Seven keys of a toy remote must each press a bought carbon pill, 4 mm across and 0.5 mm thick, onto bare contacts of a circuit board, and spring back by themselves after 0.6 mm. Taking heights from the board and lengths from the remote's foot, the outside of the plastic front is at 7.1 mm, sunk to 6.5 mm in a field round the keys, and the keys should end about 1 mm above the 7.1 mm; the front's openings are 8.8 mm long and 14.6 to 18.6 mm wide for five keys in the middle, 10.5 mm apart from 41.5 to 83.5 mm with the widest nearest the foot, and 12.2 by 12.6 mm for two at 28 mm, 7 mm to each side. The front can press our part down between and beside the keys, and its two screw bosses, 4.4 mm across, stand on the board at 47 mm, 13.2 mm to each side; children's fingers use it indoors, and we sell 150,000 remotes a year.

Separate keys would need seven springs. One sheet of silicone gives keys, springs and their alignment together, pressed in a mould over the seven pills.

The sheet is 1.3 mm thick and lies on the board. Round each key it is thinned from below to a web of 0.52 mm, 0.9 mm wide, which bends when the key sinks and brings it back. Each pill hangs 0.6 mm above the board, and this sets the travel.

A flat underside would close each key's hollow all round on the board. A key that sinks by 0.6 mm would then squeeze the air under it by about a sixth, and once some of that air had leaked out, suction could hold the key down. So each hollow has a groove in the sheet's underside, 2 mm wide and 0.3 mm deep, from the middle of one side of the key out to the sheet's edge.

At their foot the keys are 0.3 mm smaller all round than the front's openings, and they taper by 1° as they rise, so that they clear the openings by about 0.4 mm. They end at 8.1 mm, with edges rounded to 0.6 mm for the fingers. Inside they are hollow, with walls of about 1.1 mm, to save rubber and curing time. A post in the middle of each carries the push down to the pill. How firm the keys feel is to be tried on first samples.

The part in CadQuery (millimetres):

```python
"""Key mat. y = 0 is the remote's foot, and z = 0 lies 2.9 mm below the face of the board on which the mat lies."""

import math
import cadquery as cq

DRAFT, PIN_DRAFT = 0.7, 0.55
BOARD_T = 1.0
REMOTE_FRONT = 10
REMOTE_BOARD_Z = 1.9
PILL_D, PILL_T, KEY_TRAVEL = 4, 0.5, 0.6
KEYS = [(0, 83.5 - 10.5 * k, 14 + k, 8.2) for k in range(5)] + [(x, 28, 11.6, 12) for x in (-7, 7)]  # x, y, width, height

MAT_T = 1.3
MAT_Z = REMOTE_BOARD_Z + BOARD_T


def both_sides(half):
    """The outline whose right half is given."""
    return [*half, *[(-x, y) for x, y in half[::-1]]]


def key_blocks(grow, z0, z1, draft=0):
    """The keys' outlines, grown all round and extruded from z0 to z1, narrowing by the draft."""
    blocks = cq.Workplane("XY")
    for x, y, w, h in KEYS:
        outline = (
            cq.Sketch()
            .rect(w + 2 * grow, h + 2 * grow)
            .vertices()
            .fillet((2 if h < 10 else 3.2) + grow)
        )
        blocks.add(cq.Workplane("XY", origin=(x, y, z0)).placeSketch(outline).extrude(z1 - z0, taper=draft))
    return blocks


mat = (
    cq.Workplane("XY", origin=(0, 0, MAT_Z))
    .polyline(both_sides([(14.8, 20.2), (14.8, 36.4), (10.9, 39), (10.9, 58), (9, 89.4)]))
    .close()
    .extrude(MAT_T)
)
mat = mat.edges("|Z").edges(cq.selectors.BoxSelector((-15, 36, 0), (15, 37, 10))).fillet(1)
mat = mat.edges("|Z").edges("<Y or >Y").fillet(2)

mat = mat.union(key_blocks(0, MAT_Z + MAT_T, REMOTE_FRONT + 1, draft=1))
mat = mat.faces(">Z").edges().fillet(0.6)
mat = mat.cut(key_blocks(0.9, MAT_Z, MAT_Z + MAT_T - 0.52))  # leaves the web that springs

for x, y, _, _ in KEYS:  # a groove from each hollow to the sheet's edge lets the air in and out
    end = math.copysign(16, x)
    groove = cq.Workplane("XY", origin=((x + end) / 2, y, MAT_Z)).rect(abs(end - x), 2).extrude(0.3)
    mat = mat.cut(groove)

mat = mat.cut(key_blocks(-1.1, MAT_Z, REMOTE_FRONT - 0.5, draft=DRAFT))  # the keys are hollow

# each is moulded onto a carbon pill
post_r = (PILL_D + 0.1) / 2
post_h = REMOTE_FRONT - 0.3 - (MAT_Z + KEY_TRAVEL + PILL_T)
post = cq.Solid.makeCone(
    post_r,
    post_r - post_h * math.tan(math.radians(PIN_DRAFT)),
    post_h,
    cq.Vector(0, 0, 0),
    cq.Vector(0, 0, -1),
)
posts = (
    cq.Workplane("XY", origin=(0, 0, REMOTE_FRONT - 0.3))
    .pushPoints([key[:2] for key in KEYS])
    .eachpoint(lambda loc: post.moved(loc), useLocalCoordinates=True)
)

result = mat.union(posts)
```
